- Joins a wheel's rim to its driven axle on an outdoor robot.
- Datum: the face of the axle's 30 mm collar, distances outward.
- Axle: a 20 mm seat, 23 long, with a 6 mm key that stands out 2.5 mm and bears over 14 mm. A washer, 30 across, and an M12 nut clamp the hub against the collar.
- Rim: two steel discs, 1.9 mm each, which meet at 15.0. They have a 50.5 mm pilot hole and six 9 mm holes on a 96 mm circle. The wheel must come off from outside.
- The bearing housing, 60 mm across, ends at −2.
- Load: 45 N m of peak torque, 221 N of weight, and 177 N sideways at the tyre's 165 mm radius.
- 600 a year.

The key and the bolt threads decide the material. 45 N m at a 10 mm radius is 4,500 N, and on 14 × 2.5 mm of key flank that is 129 MPa. C45 steel takes this about twice over, and its threads stand repeated wheel changes better than aluminium's.

The hub is turned, 24 mm long, so it stands 1 mm past the axle's seat and the nut clamps the hub itself. A flange, 114 across and 10 thick, has its face at 13.1, against the inner rim disc. A 50 mm pilot passes through both discs and centres them, so the bolts need not.

Six M8 threads go through the flange, and the bolts come in from outside with no nuts behind. Each carries 45 / 0.048 / 6 = 156 N of drive. Six 22 mm windows between them save about 180 g a hub and leave 9 mm of metal beside each thread.

The model, in FreeCAD:

```python
"""Wheel hub. z runs outward along the axle, and the face of the axle's collar lies at z = 40."""

import math
import FreeCAD as App
import Part
from FreeCAD import Vector

THIN = 1.9
KEY = {5: (3, 2.3, 5), 6: (3.5, 2.8, 6), 8: (4, 3.3, 7)}
LEAD_IN = 0.5
TUB_Y = 160
TRACK = 430
RIM_MID = TRACK / 2 - TUB_Y
RIM_PCD, HUB_PILOT, HUB_D, HUB_FLANGE = 96, 50, 114, 10
HUB_WINDOW_D = 22
HUB_WINDOW_PCD = 76
HUB_Z, HUB_L, HUB_BORE = 40, 24, 20


def circle_of(diameter, count, start=0):
    turns = [math.radians(start + 360 * k / count) for k in range(count)]
    return [(diameter / 2 * math.cos(a), diameter / 2 * math.sin(a)) for a in turns]


def turned(profile):
    """Revolves (radius, z) corners about z."""
    points = [Vector(r, 0, z) for r, z in profile]
    face = Part.Face(Part.makePolygon(points + points[:1]))
    return face.revolve(Vector(0, 0, 0), Vector(0, 0, 1), 360)


def broken(profile):
    """A profile in which a third number at a corner has become a chamfer of that size."""
    points = []
    for before, p, after in zip(profile[-1:] + profile[:-1], profile, profile[1:] + profile[:1]):
        if len(p) == 2:
            points.append(p)
            continue
        for q in (before, after):
            step = Vector(q[0] - p[0], q[1] - p[1], 0)
            step.normalize()
            points.append((p[0] + step.x * p[2], p[1] + step.y * p[2]))
    return points


def bore(points, z, d, depth):
    """Holes that run into the metal from z downwards."""
    return [Part.makeCylinder(d / 2, depth, Vector(x, y, z - depth)) for x, y in points]


def keyway(bore_d, width, start, end):
    reach = bore_d / 2 + KEY[width][1]
    return Part.makeBox(reach, width, end - start, Vector(0, -width / 2, start))


def wheel_hub_profile():
    face, end = RIM_MID - THIN, HUB_Z + HUB_L
    return broken([(HUB_BORE / 2, HUB_Z, LEAD_IN), (18, HUB_Z), (18, face - HUB_FLANGE), (HUB_D / 2, face - HUB_FLANGE, 1), (HUB_D / 2, face, LEAD_IN),
                   (HUB_PILOT / 2, face), (HUB_PILOT / 2, end, 1), (HUB_BORE / 2, end, LEAD_IN)])


def make_wheel_hub():
    hub = turned(wheel_hub_profile())
    hub = hub.cut(keyway(HUB_BORE, 6, HUB_Z, HUB_Z + HUB_L))
    hub = hub.cut(bore(circle_of(RIM_PCD, 6), RIM_MID - THIN, 8, HUB_FLANGE))
    hub = hub.cut(bore(circle_of(HUB_WINDOW_PCD, 6, 30), RIM_MID - THIN, HUB_WINDOW_D, HUB_FLANGE))
    return hub.removeSplitter()


result = make_wheel_hub()
Part.show(result)
```
